On the shoulder of a press tending arm, a cable bundle crosses above a motor. It needs a holder there, and bundle and motor plugs need protection from knocks.

Datum: a point on the motor's axis; x forward, y along the motor to its rear, z up.

- Motor: 100 mm square, from y = −14 to 164. Its plugs leave towards −x at y = 76.
- Mounting pad: top at z = 86, x from −47 to 17, y from −38 to 7, with M6 threads at x = −33 and 3, y = −20.
- Clamp for the 18 mm bundle: 32 mm high, hung from above by two M5 screws at x = −15, y = 22 and 58.
- A hand may push down with 250 N on the outer edge.
- Oily air; 1500 a year.

One bent sheet can be both the clamp's shelf and the shield. I use 4.76 mm mild steel, laser-cut and bent once, with an inner radius of 18 mm. The top lies flat on the pad and reaches out to y = 118. There it turns down beside the plugs.

The 250 N push acts 111 mm beyond the pad's edge. Even if only the 64 mm of sheet over the pad took it, that gives about 115 MPa, which S235 carries. Each M6 screw sees about 0.5 kN.

The motor runs out past the bend, so the hanging side is notched around it with 4 mm of air at the side and above. What remains is a 47 mm wide tongue that covers the plugs. The clamp hangs under the shelf and also clears the motor by 4 mm. After cutting, the edges are tumbled, since hands reach in here.

The model, in build123d:

```python
"""Cable guard. The brief's datum on the motor's axis lies at x = 75, y = 0, z = 450 here; the axes point the same way."""

import math
from build123d import *

WAYS = {sign + name: Vector(*(float(sign + "1") * (k == i) for k in range(3))) for i, name in enumerate("XYZ") for sign in "+-"}
CLEARANCE = {3: 3.4, 4: 4.5, 5: 5.5, 6: 6.6, 8: 9, 10: 11, 16: 18}


def polar(r, angle, centre=(0, 0)):
    return centre[0] + r * math.cos(math.radians(angle)), centre[1] + r * math.sin(math.radians(angle))


def circle_of(d, count, first=0, centre=(0, 0)):
    return [polar(d / 2, first + 360 * k / count, centre) for k in range(count)]


def corners(u0, u1, v0, v1, r):
    return [(u0 + r, v0 + r, r), (u1 - r, v0 + r, r), (u1 - r, v1 - r, r), (u0 + r, v1 - r, r)]


def on(way, level, points=((0, 0),), frame=Location()):
    """Places on the face that looks that way; a point gives the two other coordinates, in the order x, y, z."""
    k, plane = "XYZ".index(way[1]), Plane(frame)
    out = plane.from_local_coords(WAYS[way]) - plane.origin
    return [(plane.from_local_coords((*p[:k], level, *p[k:])), out) for p in points]


def bearing_to(a, b):
    return math.degrees(math.atan2(b[1] - a[1], b[0] - a[0]))


SHOULDER_X = 75
SHOULDER_Z = 450
DRAFT = 1.5
LEAN, SHUT_OFF = (math.tan(math.radians(angle)) for angle in (DRAFT, 4))  # the second is for faces on which the halves of a mould meet
GUARD_Z, GUARD_Y, GUARD_X, GUARD_T, GUARD_R, GUARD_END = 536, 118, (-26, 92), 4.76, 18, 394
GUARD_SCREWS, GUARD_CLAMP_AT = [(42, -20), (78, -20)], (60, 40)
GUARD_PATH = [(GUARD_Y, GUARD_END), (GUARD_Y, GUARD_Z + GUARD_T), (-34, GUARD_Z + GUARD_T)]
CLAMP_SPAN = 36


def across(way, level=0):
    """The sketch plane square to that axis, with the two other coordinates in the order x, y, z."""
    return {"X": Plane.YZ.offset(level), "Y": Plane.XZ.offset(-level), "Z": Plane.XY.offset(level)}[way]


def polygon(points):
    return Face(Wire.make_polygon([p for p, q in zip(points, [*points[1:], points[0]]) if math.dist(p, q) > 1e-6]))


def belt(circles, grow=0):
    """The outline that runs anticlockwise round circles (u, v, radius); a negative radius makes a hollow corner."""
    circles = [(u, v, r + grow) for u, v, r in circles]
    normals = [bearing_to(a, b) - math.degrees(math.acos((a[2] - b[2]) / math.dist(a[:2], b[:2]))) for a, b in zip(circles, [*circles[1:], circles[0]])]
    edges = []
    for k, c in enumerate(circles):
        after, sweep_angle = circles[(k + 1) % len(circles)], (normals[k] - normals[k - 1]) % 360 - 360 * (c[2] < 0)
        edges.append(Edge.make_three_point_arc(*(polar(c[2], normals[k - 1] + sweep_angle * f, c) for f in (0, 0.5, 1))))
        edges.append(Edge.make_line(polar(c[2], normals[k], c), polar(after[2], normals[k], after)))
    return Face(Wire(edges))


def spun(points, place=Location()):
    """A solid of revolution about z through corners (radius, z) or (radius, z, fillet)."""
    face = polygon([p[:2] for p in points])
    for r, z, size in (p for p in points if len(p) == 3):
        face = face.fillet_2d(size, [face.vertices().sort_by_distance((r, z, 0))[0]])
    return place * Solid.revolve(Plane.XZ * face, 360, Axis.Z)


def boss(way, start, end, at, d, lean=2 * LEAN):
    """A round boss or core along that axis, d across at its end and wider at its start."""
    return spun([(0, 0), (d / 2 + lean * abs(end - start), 0), (d / 2, abs(end - start)), (0, abs(end - start))],
                Plane(on("+" + way, start, [at])[0][0], z_dir=WAYS["+" + way] * (end - start)).location)


def rod(d, start, end, at=(0, 0), way="Z"):
    return boss(way, start, end, at, d, 0)


def cut(*tools):
    add(list(tools), mode=Mode.SUBTRACT)


def folded(path, t, r):
    """The section of a sheet whose outer side runs along path and turns left, square, with inner radius r."""
    outer = [Vector(*p) for p in path]
    lefts = [Vector(a.Y - b.Y, b.X - a.X).normalized() * t for a, b in zip(outer, outer[1:])]
    inner = [p + sum(lefts[max(k - 1, 0):k + 1], Vector()) for k, p in enumerate(outer)]
    face = Face(Wire.make_polygon(outer + inner[::-1]))
    for points, radius in ((outer, r + t), (inner, r)):
        face = face.fillet_2d(radius, [face.vertices().sort_by_distance(p)[0] for p in points[1:-1]])
    return face


def punch(way, span, points, d):
    cut(*(rod(d, *span, p, way) for p in points))


with BuildPart() as guard:
    extrude(across("X", GUARD_X[0]) * folded(GUARD_PATH, GUARD_T, GUARD_R), GUARD_X[1] - GUARD_X[0], WAYS["+X"])
    extrude(across("Y", GUARD_Y) * belt(corners(SHOULDER_X - 54, 200, 300, SHOULDER_Z + 54, 10)), GUARD_T, WAYS["-Y"], mode=Mode.SUBTRACT)  # clears the motor
    punch("Z", (GUARD_Z, GUARD_Z + GUARD_T), GUARD_SCREWS, CLEARANCE[6])
    punch("Z", (GUARD_Z, GUARD_Z + GUARD_T), circle_of(CLAMP_SPAN, 2, 90, GUARD_CLAMP_AT), CLEARANCE[5])

result = guard.part
```
